Each side of a drilling rig's 10 m main frame stands on two of these beams, set end to end. On top lies a 180 x 100 x 10 mm box with a 140 x 25 mm rail over it, all welded to one stack. Cross members 200 mm square meet the inner face at mid-height, and the two sides stand 600 mm apart inside. A loaded casing bed in front bends each stack with up to 160 kNm. The frame lives outdoors and is painted. The shop needs 32 beams a year.

Bending sets the depth, and the cross members set the least height: 200 mm plus room for a weld above and below. A stock rectangular tube of 250 x 100 x 10 in S355 leaves 25 mm at each edge, and it is as wide as the box above, so the side walls line up.

With box and rail the stack is 455 deep, and its section modulus at the lower edge is about 1.2 million mm³. The worst bending gives 160 / 1.2 = 133 MPa, well below 355.

Half the frame's length makes each piece 5,000, sawn square at both ends for a butt weld. Three 25 mm vent holes, 55 apart, go through one side wall from 1,645 on. They lie 15 off mid-height, well clear of the lower edge, where bending stress peaks.

A 12 mm drain hole lies at 4,800 from the end that the vents are measured from. Without it, rain and condensation that get in by the vents could stand 125 - 15 - 12.5 - 10 = 87.5 mm deep, rust the bare inside and strain the walls when they freeze. One beam in four lies upside down in the frame, so the hole goes through the upper and the lower wall alike, and the box above covers the upper one. Below, it takes 12 x 10 = 120 mm² from the wall that bending strains most. That lowers the section modulus there to about 1.16 million mm³, and even the worst bending would give only 160 / 1.16 = 138 MPa across the rest.

The model, in OpenSCAD:

```openscad
// Lower beam.

$fn = 96;

BEAM_L = 5000;
BEAM_W = 100;
BEAM_WALL = 10;
LOWER_H = 250;
BEAM_VENTS = [for (k = [0:2]) [-15, 1645 + 55 * k]];  // y, z
VENT_D = 25;
BEAM_DRAIN = 4800;
DRAIN_D = 12;

module rounded_rectangle(width, height, radius) {
    offset(r = radius)
        square([width - 2 * radius, height - 2 * radius], center = true);
}

// A hollow section along z.
module box_tube(width, height, wall, length) {
    linear_extrude(height = length)
        difference() {
            rounded_rectangle(width, height, 2 * wall);
            rounded_rectangle(width - 2 * wall, height - 2 * wall, wall);
        }
}

difference() {
    box_tube(BEAM_W, LOWER_H, BEAM_WALL, BEAM_L);

    // vents, through the -x wall only
    for (p = BEAM_VENTS)
        translate([0, p[0], p[1]])
            rotate([0, -90, 0])
                cylinder(d = VENT_D, h = BEAM_W);

    // through both walls, as one beam in four lies upside down
    translate([0, 0, BEAM_DRAIN])
        rotate([90, 0, 0])
            cylinder(d = DRAIN_D, h = 2 * LOWER_H, center = true);
}
```
